The pinion that lifts a gantry's ram turns in a bearing housing, and this part holds that housing on the carriage's side web. Take the pinion's axis as datum, with the rack in front. The housing has a 93.97 mm nose, a 156 mm flange and M10 screws on a 130 mm circle, straight above and below the axis and 45° forward of both. The web's flat side begins 51 mm behind the axis and has M12 threads 108 mm behind it, at heights −64, 16, 96 and 176 mm. Beside the web, a shelf blocks access from 105 mm down; the carriage plate lies 157 mm behind. The pinion must shift 2 mm either way to set its tooth play. A sheet guard screws to the front with two M6, 60 mm apart. Peak thrust at the axis is 11.7 kN upright, and the teeth then push the pinion back from the rack with 4.3 kN. The shelf takes the torque, and two screws in a bar on it hold the drive against that push. We make 60 a year.

The thrust acts 108 mm in front of the web's screws, so they must resist 11.7 x 0.108 = 1.26 kN·m besides the thrust itself. A tall row of four M12, spread over 240 mm, does that. Lower screws could not be reached past the shelf, so the plate grows upward: 82 mm below the axis, 198 mm above. Above the housing it narrows to a 44 mm arm around the top screws.

The screw holes are slots, 17.5 x 13.5 mm, lying toward the rack. They give the 2 mm of shift each way. The teeth's push runs along them too, so the bar's two screws must hold the drive from behaving as a slide: they draw the pinion toward the rack only until its play is right, since pulled tight they would close it, and their heads must still bear on the bar once the M12 screws are tightened.

S235 plate, 15 mm thick, is cut by laser. The 94 mm seat is then bored, since a laser edge would not centre the housing. The front edge is thick enough for the guard's M6 threads, 12 mm deep.

CAD program (build123d, mm):

```python
"""Z drive plate."""

import math
from functools import cache
from build123d import *

def grid(us, vs):
    return [(u, v) for u in us for v in vs]


def row(count, pitch, middle=0):
    return [middle + (i - (count - 1) / 2) * pitch for i in range(count)]


def ring(count, pcd, start=0):
    return [(pcd / 2 * math.cos(a), pcd / 2 * math.sin(a)) for a in (math.radians(start + 360 * i / count) for i in range(count))]


PITCH = {4: 0.7, 5: 0.8, 6: 1, 8: 1.25, 10: 1.5, 12: 1.75, 16: 2}
CLEAR = {4: 4.5, 5: 5.5, 6: 6.6, 8: 9, 10: 11, 12: 13.5, 16: 17.5}
RED_PCD = 130
RED_HOLES = ring(8, RED_PCD, 180)[1:]
DRIVE_T = 15
SLOT_PLAY = 4
Z_PLATE_HALF, Z_PLATE_BACK, Z_PLATE_TOP, Z_PLATE_SCREWS = 82, 130, 198, grid((108,), row(4, 80, 56))  # about the pinion's axis
Z_NOSE_D = 94
Z_FLANGE_HOLES = RED_HOLES[:2] + RED_HOLES[-2:]
GUARD_SCREWS = row(2, 60)
GUARD_TAP = 12
ORIGIN = ((0, 0),)
CUT = Mode.SUBTRACT


def spot(axis, h, u=0, v=0):
    return Vector({"x": (h, u, v), "y": (u, h, v), "z": (u, v, h)}[axis])


def across(axis, h):
    return Plane(spot(axis, h), x_dir=spot(axis, 0, 1, 0), z_dir=spot(axis, -1 if axis == "y" else 1))


def rod(axis, d, ends, at=ORIGIN, mode=Mode.ADD):
    with Locations(*[across(axis, sum(ends) / 2).location * Pos(u, v) for u, v in at]):
        Cylinder(d / 2, abs(ends[1] - ends[0]), mode=mode)


def bore(axis, d, ends, at=ORIGIN):
    rod(axis, d, ends, at, CUT)


def pull(sketch, axis, ends, mode=Mode.ADD):
    extrude(across(axis, ends[0]) * sketch, amount=abs(ends[1] - ends[0]), dir=spot(axis, ends[1] - ends[0]).normalized(), mode=mode)


def polygon(points, radius=0):
    with BuildSketch() as sketch:
        Polygon(*points, align=None)
        if radius:
            fillet(sketch.vertices(), radius)
    return sketch.sketch


def slots(length, width, at, angle=0):
    with BuildSketch() as sketch:
        with Locations(*at):
            SlotOverall(length, width, rotation=angle)
    return sketch.sketch


def turn(axis, profile, at=ORIGIN, mode=Mode.ADD, radius=0):
    """Revolves a profile of (radius, height) about the axis; radius rounds its corners that lie off the axis."""
    with BuildSketch() as sketch:
        Polygon(*profile, align=None)
        if radius:
            fillet([v for v in sketch.vertices() if v.X > 0], radius)
    for u, v in at:
        side = Plane(spot(axis, 0, u, v), x_dir=spot(axis, 0, 1, 0), z_dir=spot(axis, 0, 1, 0).cross(spot(axis, 1)))
        revolve(side * sketch.sketch, Axis(spot(axis, 0, u, v), spot(axis, 1)), mode=mode)


def tap_drill(d):
    return round(d - PITCH[d] + 0.01, 1)


def blind_thread(axis, d, face, depth, at=ORIGIN):
    """A tapped hole from the face, depth along the axis; its core hole runs three pitches further and ends in the drill's point."""
    way, r = math.copysign(1, depth), tap_drill(d) / 2
    floor = face + depth + way * 3 * PITCH[d]
    turn(axis, [(0, face), (d / 2, face), (d / 2, face + depth), (r, face + depth), (r, floor), (0, floor + way * r * math.tan(math.radians(31)))], at, CUT)


@cache
def make_z_drive_plate():  # about the pinion's axis, on the right web
    half, back, top, through = Z_PLATE_HALF, Z_PLATE_BACK, Z_PLATE_TOP, (0, DRIVE_T)
    with BuildPart() as plate:
        pull(polygon([(-half, -half), (back, -half), (back, top), (back - 44, top), (back - 78, half), (-half, half)], 3), "x", through)
        pull(slots(CLEAR[12] + SLOT_PLAY, CLEAR[12], Z_PLATE_SCREWS), "x", through, CUT)
        bore("x", Z_NOSE_D, through)
        bore("x", CLEAR[10], through, Z_FLANGE_HOLES)
        blind_thread("y", 6, -half, GUARD_TAP, grid((DRIVE_T / 2,), GUARD_SCREWS))
    return plate.part


result = make_z_drive_plate()
```
